The battery and electronics of a duct robot sit in an aluminium hull under a thin screwed lid. This seal keeps spray and wash-down water out between the two.

- The lid is 174 mm long. It is 113 mm wide over the front 25 mm, then widens within 2.5 mm to 117 mm.
- The lid's recess, 156 × 103 mm with R6.5 corners, starts 9 mm from the front edge and must stay open.
- Metal stops on the lid, 4.8 mm across, hold the joint open by 1.0 mm. From the centre line and front edge they lie at ±55 mm, 30, 87.5 and 145 mm back, and at ±49.5 mm, 4 and 170.5 mm back.
- The lid is only 1.8 mm thick inside its rim, and must not bow between its screws.
- The hull's rim under the joint is 4 mm wide along the sides, 2 mm beside the nose and 7 mm at the rear, with a boss 7 mm across at each side screw. Over the middle 92 mm of the front, the joint rests on the top of a bezel instead, level with the rim and 5 mm wide.
- The lid comes off for service.
- 60 a year.

The gap is fixed at 1.0 mm, so the free thickness sets the squeeze. Closed-cell foam of 1.5 mm is squeezed by a third at the stops. It is soft enough to leave the thin lid flat, where solid rubber would push it up between screws.

The gasket is one closed frame cut from flat sheet, so there is no joint to leak. It fills the whole land: 7 mm wide along the sides, 5 mm beside the narrower nose and 9 mm at the ends. Only the foam over the rim and the bezel is squeezed and seals: 4 mm along the sides, 2 mm beside the nose, 7 mm at the rear and 5 mm on the bezel.

Ten holes of 5.0 mm clear the 4.8 mm stops by 0.1 mm all round, so no foam is trapped under the metal. They also hold the frame in place while the lid goes on. At the side screws only 1 mm of foam remains on each side of a hole. That is the narrowest part of the seal, and it lies where the squeeze is greatest.

The model, in CadQuery:

```python
"""Lid gasket. x = 0 is the centre line; y = 0 is the front axle, 47 mm behind the lid's front edge."""

import cadquery as cq

SIDES = (1, -1)  # the robot's left (+x), then its right; it drives toward -y
FREE_FIT = 0.2  # on the diameter of a hole that a stop passes
FOAM = 1.5
WHEELBASE = 81
HULL_W, NOSE_W = 117, 113
HULL_FRONT, HULL_STEP, HULL_RAMP, HULL_REAR = -47, -22, 2.5, 127
CAVITY_R = 6.5
LID_LAND = 9
LID_SCREWS = [(s * 55, y) for s in SIDES for y in (-17, WHEELBASE / 2, 98)]
LID_STOP_D = 4.8
POST_X, POST_FRONT, POST_REAR = 49.5, -43, 123.5
POSTS = [(s * POST_X, y) for s in SIDES for y in (POST_FRONT, POST_REAR)]


def hull_plate():
    half = [
        (NOSE_W / 2, HULL_FRONT),
        (NOSE_W / 2, HULL_STEP),
        (HULL_W / 2, HULL_STEP + HULL_RAMP),
        (HULL_W / 2, HULL_REAR),
    ]
    return (
        cq.Workplane("XY")
        .polyline(half + [(-x, y) for x, y in half[::-1]])
        .close()
        .extrude(FOAM)
        .edges("|Z")
        .filter(lambda e: abs(e.Center().y - HULL_STEP) < 0.01)
        .fillet(CAVITY_R)
        .edges("|Z")
        .filter(lambda e: abs(e.Center().y - HULL_REAR) < 0.01)
        .fillet(3)
    )


def lid_room():
    """What lies inside the lid's sealing land."""
    front, rear = HULL_FRONT + LID_LAND, HULL_REAR - LID_LAND
    return (
        cq.Workplane("XY", origin=(0, (front + rear) / 2, 0))
        .rect(HULL_W - 2 * LID_LAND + 4, rear - front)
        .extrude(FOAM)
        .edges("|Z")
        .fillet(CAVITY_R)
    )


result = (
    hull_plate()
    .cut(lid_room())
    .faces(">Z")
    .workplane(origin=(0, 0, 0))
    .pushPoints(LID_SCREWS + POSTS)
    .hole(LID_STOP_D + FREE_FIT)
)
```
